A cooling fan has to hang across the air duct of a bench instrument, and this part holds it. It also separates the intake air below from the exhaust above.

Take the fan's axis as X = Y = 0 and the part's upper face as Z = 0.

- **Duct walls:** two steel sheets with their inner faces at Y ±67.5. M4 screws come through them from outside at X ±90, Z -10. Nobody can reach inside at that stage.
- **Side baffles:** they end at X ±109.2, level with the part, and should meet it closely.
- **Fan:** 120 x 120 x 38 mm, 0.33 kg with its guard, hung below and blowing up. Its bore is 115.6 mm, and its M4 screws sit at X ±52.5, Y ±52.5.
- **Heat sink:** fins begin at Z 2.5, so screw heads must stay below that.
- **Mains inlet:** its body comes through the wall at Y 67.5, from X -94 to -66, and reaches up to Z -17.35.

The air is warm and may be damp. Build rate is 3,000 a year.

This part is a partition with a fan under it, held between two walls that are screwed from outside. The load is small, 0.33 kg x 9.81 = 3.2 N, so a bent sheet will do: 1.5 mm galvanised DX51D, laser-cut, with two bends.

The flanges turn down 17 mm, because only 2.5 mm is free above. They lie flat on the duct walls, 135 mm apart, and stiffen both long edges. Each has two 5.4 mm holes for M4 clinch nuts, which stay in place when the outer screws arrive. At X ±90 the nuts are clear of the fan, which ends at X ±60. Their holes are centred 17 - 10 = 7 mm from the flange's lower edge. An M4 clinch nut needs about that much, or the edge bulges as it is pressed in; a flange 16 mm deep would leave only 6 mm. The flanges can't go much deeper, as the mains inlet is only 17.35 - 17 = 0.35 mm below the flange at Y 67.5.

The opening is 115.6 mm, the same as the fan's bore, so the sheet covers none of the blades' outlet. The four fan holes are 4.5 mm. Button heads, 2.2 mm high, pass below the fins.

At 217 mm long, the plate leaves 0.7 mm to the baffle at each end, so little exhaust can return to the intake.

CAD program (build123d, mm):

```python
"""Fan plate."""

from build123d import *

SIDES = (-1, 1)


def pairs(x, *others):
    """Places left and right of the middle."""
    return [(s * x, other) for other in others for s in SIDES]


M4_CLEAR = 4.5
CLINCH_HOLE = 5.4
BACK = 163
COVER_X = 109
STEEL, STEEL_X = 1.5, COVER_X - 0.5
BULKHEAD_Y = 25
DUCT_FRONT, DUCT_BACK, DUCT_Z = BULKHEAD_Y + STEEL, BACK - STEEL, 128
DUCT_W = DUCT_BACK - DUCT_FRONT
DUCT_SCREWS = pairs(90, DUCT_Z - 10)
FAN_BORE = 115.6
FAN_HOLES = pairs(52.5, -52.5, 52.5)


def bent(width, t, *middle, plane=Plane.YZ):
    """Sheet along a middle line with square corners, bent to an inside radius of one thickness."""
    corners, start = [Vector(p) for p in middle], middle[0]
    with BuildPart() as sheet:
        with BuildSketch(plane):
            with BuildLine():
                for before, corner, after in zip(corners, corners[1:], corners[2:]):
                    leg = Line(start, corner + (before - corner).normalized() * 1.5 * t)
                    start = TangentArc(leg @ 1, corner + (after - corner).normalized() * 1.5 * t, tangent=leg % 1) @ 1
                Line(start, middle[-1])
            trace(line_width=t)
        extrude(amount=width / 2, both=True)
    return sheet.part


def wall_holes(y, d, places):
    return [Pos(x, y, z) * Rot(90, 0, 0) * Cylinder(d / 2, 3 * STEEL, mode=Mode.PRIVATE) for x, z in places]


edge, top = (DUCT_W - STEEL) / 2, -STEEL / 2
with BuildPart() as plate:
    add(bent(2 * STEEL_X, STEEL, (-edge, -17), (-edge, top), (edge, top), (edge, -17)))  # 7 mm of flange below the clinch nuts' centres
    Hole(FAN_BORE / 2)
    with Locations(*FAN_HOLES):
        Hole(M4_CLEAR / 2)
    for s in SIDES:
        add(wall_holes(s * edge, CLINCH_HOLE, [(x, z - DUCT_Z) for x, z in DUCT_SCREWS]), mode=Mode.SUBTRACT)

result = plate.part
```
